Design the piston of a pulling hydraulic cylinder that balances a robot's arm. Oil stands on the rod's side only; behind the piston is air.

**Neighbours**
- Honed steel tube, bore 60 mm, 490 mm long between its end stops.
- Rod 35 mm in diameter, with an M20 thread in its end; an M20 cap screw (head 30 mm across, 20 high) comes from the air side.
- Piston seal 50 x 60 x 12 mm, snapped in from outside.
- O-ring 35 x 2.5 mm, to seal piston to rod.

**Duty**
- Travel 420 mm, up to 0.4 m/s.
- Up to 300 bar on the ring between rod and bore, which tries to pull the piston off the rod with 56 kN.
- No separate guide ring: the piston slides on the tube itself.
- 10 to 55 °C.

300 are needed a year.

With no guide ring, the piston's own metal rubs on the tube, so it is phosphor bronze, turned from bar. It is 59.9 mm across, 0.05 mm clear all round, and 48 mm long. That leaves 442 mm of travel for the 420 needed.

From the air side a 33 mm counterbore, 20 deep, swallows the screw's head, so the end face can meet its stop. From the other side the rod enters a 35.06 mm socket, 12 deep, which centres it. Between them stands a 16 mm web. The 56 kN shear it at 37 MPa round the head (π x 30 x 16 mm). Under the head, where a chamfer opens the 22 mm hole to 24 mm, the pressure is higher: 56 kN on 254 mm² is 220 MPa, so the screw's torque must be metered.

The seal lies in a closed groove 13 mm wide and 50 across at its floor, with bronze on both sides to guide. The O-ring sits in a groove inside the socket, where it stops oil from creeping past the rod and out along the screw.

CAD program (build123d, mm):

```python
"""Piston."""

from build123d import *

SLIP = 0.06
CYLINDER_BORE = 60
ROD_D = 35
PISTON_SEAL = (50, 22, 35)
PISTON_LENGTH, PISTON_SOCKET, PISTON_GROOVE = 36, 12, (39, 39.3, 42.7)  # behind the rod's end, and over it; the O-ring's groove: diameter, from and to
CUT = Mode.SUBTRACT


def sketch(points, radius=0):
    """A polygon with rounded corners."""
    with BuildSketch() as outline:
        with BuildLine():
            Polyline(*points, close=True)
        make_face()
        if radius:
            fillet(outline.vertices(), radius)
    return outline.sketch


def broken(profile, size=0.5):
    """A turned profile with a chamfer at each square outside corner."""
    turn = sum(a[0] * b[1] - b[0] * a[1] for a, b in zip(profile, profile[1:] + profile[:1]))
    out = []
    for a, b, c in zip(profile[-1:] + profile[:-1], profile, profile[1:] + profile[:1]):
        u, v = Vector(*a) - Vector(*b), Vector(*c) - Vector(*b)
        if b[0] and v.cross(u).Z * turn > 0 and abs(u.normalized().dot(v.normalized())) < 0.1 and min(u.length, v.length) > 2.5 * size:
            out += [tuple(Vector(*b) + w.normalized() * size)[:2] for w in (u, v)]
        else:
            out.append(b)
    return out


def spun(profile):
    """The solid of a profile of (radius, z) about z."""
    with BuildPart() as solid:
        revolve(Plane.XZ * sketch(profile), Axis.Z)
    return solid.part


def turned(profile, at=Plane.XY, mode=Mode.ADD, points=((0, 0),)):
    solid = spun(profile)
    add([at.location * Pos(u, v) * solid for u, v in points], mode=mode)


def rod(d, start, end, at=Plane.XY, mode=Mode.ADD, points=((0, 0),), bore=0):
    turned([(bore / 2, start), (d / 2, start), (d / 2, end), (bore / 2, end)], at, mode, points)


PISTON_PROFILE = [(11, 20), (16.5, 20), (16.5, 0), (CYLINDER_BORE / 2 - 0.05, 0), (CYLINDER_BORE / 2 - 0.05, PISTON_LENGTH + PISTON_SOCKET),
                  ((ROD_D + SLIP) / 2, PISTON_LENGTH + PISTON_SOCKET), ((ROD_D + SLIP) / 2, PISTON_LENGTH), (11, PISTON_LENGTH)]

with BuildPart() as part:
    turned(broken(PISTON_PROFILE, 1))
    rod(*PISTON_GROOVE, mode=CUT)
    rod(CYLINDER_BORE, *PISTON_SEAL[1:], mode=CUT, bore=PISTON_SEAL[0])

result = part.part
```
